A robot tower has a slot in front, through which its arm moves up and down. A bright strip is to finish the slot's left edge and hide the column behind. Origin on the tower's axis, x right, y to the rear, heights above the bench.

- The column has a T-shaped rib at x = -33.75 mm. Its head is 8 mm wide, from y = 72.3 to 75.3 mm; its neck is 4 mm wide. The column's front is at y = 78.5 mm.
- The rib runs from 80 to 774 mm in height. Turntable and top band close the space at 44 and 774 mm.
- The tower's cover ends at x = -41 mm, with its front at y = 70 mm.
- The arm's carriage reaches x = -26 mm.
- Up to a height of 80 mm, corners of a plate pass at a radius of 76.9 mm from the axis.
- It is wiped with 70% ethanol and carries no load. 200 a year are needed.

A strip that slides over the rib needs no screws in its visible face. Its undercut groove is the same all along, so it is extruded in 6063-T6, sawn and anodised, which also stands up to wiping.

The section is 13.5 x 8 mm. It lies flush with the cover at y = 70 mm, leaves a 0.5 mm joint beside it and stays 1 mm clear of the carriage. The groove has 0.2 mm of play round the rib, enough to push on a long strip. At 729.5 mm it is 0.5 mm shorter than its space, so turntable and band hold it endways.

The slot's edge at x = -27 mm, y = 70 mm lies only about 75 mm from the axis, and a plate's corner would hit it. The lowest 36 mm are therefore notched back to x = -37 mm, or 79.2 mm from the axis. A tongue 3.5 mm wide remains there and carries the bright edge down to the turntable.

CAD program (build123d, mm):

```python
"""Left strip. Its origin lies at x = -33.75, y = 70 and a height of 44 mm in the tower; the axes point the same way."""

from build123d import *

STEP_Z = 44
TOWER_TOP = 774
COVER_GAP = 0.5
SLOT_W, STRIP_W, STRIP_H = 54, 13.5, 8
GATE_W, GATE_TOP = 74, 80  # the slot is wider at its foot, where it passes the corners of a plate in the nest
ADD = Mode.ADD
CUT = Mode.SUBTRACT


def block(x0, x1, y0, y1, z0, z1, mode=ADD):
    with Locations(((x0 + x1) / 2, (y0 + y1) / 2, (z0 + z1) / 2)):
        Box(abs(x1 - x0), abs(y1 - y0), abs(z1 - z0), mode=mode)


def prism(face, z0, z1, mode=ADD, taper=0):
    extrude(Pos(0, 0, z0) * face, z1 - z0, (0, 0, 1), taper=taper, mode=mode)


def outline(*corners):
    """A face through corners (x, y), or (x, y, radius) where they are rounded."""
    with BuildSketch() as face:
        Polygon(*[c[:2] for c in corners], align=None)
        for x, y, r in (c for c in corners if len(c) == 3):
            fillet(face.vertices().sort_by_distance((x, y, 0))[0], r)
    return face.sketch


def symmetric(*half):
    return outline(*half, *[(-c[0], *c[1:]) for c in half[::-1]])


def tee(play=0):
    """The rib that a strip slides over."""
    return symmetric((4 + play, 2.3 - play), (4 + play, 5.3 + play), (2 + play, 5.3 + play), (2 + play, STRIP_H + 3))


def strip_section():
    with BuildSketch() as face:
        with Locations((0, STRIP_H / 2)):
            RectangleRounded(STRIP_W, STRIP_H, 1.5)
        add(tee(0.2), mode=CUT)
    return face.sketch


side = -1

with BuildPart() as strip:
    prism(strip_section(), 0, TOWER_TOP - STEP_Z - COVER_GAP)
    if side:
        block(-side * STRIP_W, side * (GATE_W - SLOT_W - STRIP_W) / 2, 0, STRIP_H, 0, GATE_TOP - STEP_Z, CUT)

result = strip.part
```
